A dispensing head moves its slide with an upright ball screw. This part closes the head's top and hangs the screw. The datum is the screw's axis at the part's lower face.

- Bearings: a pair, 10 x 26 x 8 mm each, pushed in from below. A cap holds them with four M3 screws on a 34 mm circle; its spigot needs 1 mm of the bore.
- Thrust: up to 1.1 kN, up or down.
- A plate is screwed on in front, 26 mm from the axis, and another behind, at 82 mm. Each has M4 screws at x = ±44, 14 mm up, and 5 mm dowels at x = ±40, 6 mm up.
- Side covers lie at x = ±48. An M4 screw enters from each side, 6 mm ahead of the axis and 14 mm up.
- A 40 mm square motor hangs through the part, 51 mm behind the axis, from a plate on top. Its plugs stand 12 mm out on one side. The plate has M4 screws at x = ±41, 11 mm ahead of and behind the motor's axis, and slides 2 mm either way to tension a belt.
- 200 a year.

One block has to hold bearings, dowels and motor in line, so I mill it from 6061 plate and anodise it. It is 96 x 108 mm and 20 mm thick.

The 26 mm bearing seat is 17 mm deep: 16 for the rings and 1 for the cap's spigot. Above it a 3 mm lip takes the upward thrust. Its shear area is π x 26 x 3 = 245 mm², so 1.1 kN gives 4.5 MPa. Downward thrust goes into the cap's four screws.

The motor's window is 68 x 50 mm. Sideways, the plugs reach 32 mm from the axis and clear it by 2 mm. Front to back there are 5 mm each way, of which belt tensioning uses 2. Beside the window, 14 mm lands remain for the M4 threads and rear dowels. A 13 mm wall separates the window from the bearing seat, so the seat stays round and stiff.

The part in FreeCAD (millimetres):

```python
"""Head top. The origin is on the screw's axis, 1 mm above the part's lower face; +z is down and +y forward."""

import math
import FreeCAD as App
import Part
from FreeCAD import Vector

UP = Vector(0, 0, 1)
DOWN = Vector(0, 0, -1)
FRONT = Vector(0, -1, 0)
BACK = Vector(0, 1, 0)
SIDES = (-1, 1)


def both(half, middle=0):
    return (middle - half, middle + half)


PITCH = {3: 0.5, 4: 0.7}
CORE = {3: 2.5, 4: 3.3}
LEAD_IN = 0.5
DOWEL = dict(d=5, seat=8)
Z_DRIVE = dict(bearing=(10, 26, 8), cap=(42, 34, 3, 45))
SUPPORT = dict(proud=1)
PULLEY = dict(centres=51)  # HTD 3M
HEAD = dict(half=48, front=-26, rear=82, high=149, top=169, screws=44, top_z=163, dowels=(both(40), 155))
MOTOR_PLATE = dict(screws=(both(41), both(11)), window=(34, 25))
ROD = dict(tie_z=163)
BRACE = dict(y=-6)  # an arm outside each side cover, held by the M4 screw there; this y counts backward


def grid(xs, ys, zs):
    """Every point that the given x, y and z values make."""
    xs, ys, zs = (a if isinstance(a, tuple) else (a,) for a in (xs, ys, zs))
    return [Vector(x, y, z) for x in xs for y in ys for z in zs]


def bolt_circle(d, z, angle=45):
    return grid(both(d / 2 * math.cos(math.radians(angle))), both(d / 2 * math.sin(math.radians(angle))), z)


def block(xs, ys, zs, radius=0):
    box = Part.makeBox(xs[1] - xs[0], ys[1] - ys[0], zs[1] - zs[0], Vector(xs[0], ys[0], zs[0]))
    if radius:
        upright = [e for e in box.Edges if abs(e.tangentAt(e.FirstParameter).z) > 0.9]
        box = box.makeFillet(radius, upright)
    return box


def holes(shape, points, way, d, depth):
    """Holes into a face that looks along way."""
    for p in points:
        shape = shape.cut(Part.makeCylinder(d / 2, depth, p, way * -1))
    return shape


def tapped(shape, points, way, size, depth):
    """Blind threads; the tap drill goes three pitches deeper."""
    shape = holes(shape, points, way, size, depth)
    return holes(shape, points, way, CORE[size], depth + 3 * PITCH[size])


def seats(shape, points, way, d, depth):
    """Bores with a lead-in."""
    shape = holes(shape, points, way, d, depth)
    for p in points:
        shape = shape.cut(Part.makeCone(d / 2, d / 2 + LEAD_IN, LEAD_IN, p - way * LEAD_IN, way))
    return shape


def bearing_seat(shape, drive, through):
    """The seat of the fixed pair, its shoulder and the cap's threads, in a face that looks along +z."""
    _, outside, width = drive["bearing"]
    _, circle, screw, angle = drive["cap"]
    proud = SUPPORT["proud"]
    shape = seats(shape, grid(0, 0, proud), UP, outside, 2 * width + proud)
    shape = holes(shape, grid(0, 0, proud), UP, outside - 5, through)
    return tapped(shape, bolt_circle(circle, proud, angle), UP, screw, 2 * screw + 1)


t, zero = HEAD["top"] - HEAD["high"], HEAD["high"] + SUPPORT["proud"]
plate = block(both(HEAD["half"]), (-HEAD["rear"], -HEAD["front"]), (SUPPORT["proud"] - t, SUPPORT["proud"]))
plate = bearing_seat(plate, Z_DRIVE, t)
plate = plate.cut(block(both(MOTOR_PLATE["window"][0]), both(MOTOR_PLATE["window"][1], -PULLEY["centres"]), (-t, t), 5.5))
motor_screws = [p - Vector(0, PULLEY["centres"], 0) for p in grid(*MOTOR_PLATE["screws"], SUPPORT["proud"] - t)]
plate = tapped(plate, motor_screws, DOWN, 4, 9)
for y, way in ((-HEAD["front"], BACK), (-HEAD["rear"], FRONT)):
    plate = tapped(plate, grid(both(HEAD["screws"]), y, zero - HEAD["top_z"]), way, 4, 11)
    plate = seats(plate, grid(HEAD["dowels"][0], y, zero - HEAD["dowels"][1]), way, DOWEL["d"], DOWEL["seat"])
for side in SIDES:
    plate = tapped(plate, grid(side * HEAD["half"], -BRACE["y"], zero - ROD["tie_z"]), Vector(side, 0, 0), 4, 11)

result = plate.removeSplitter()
Part.show(result)
```
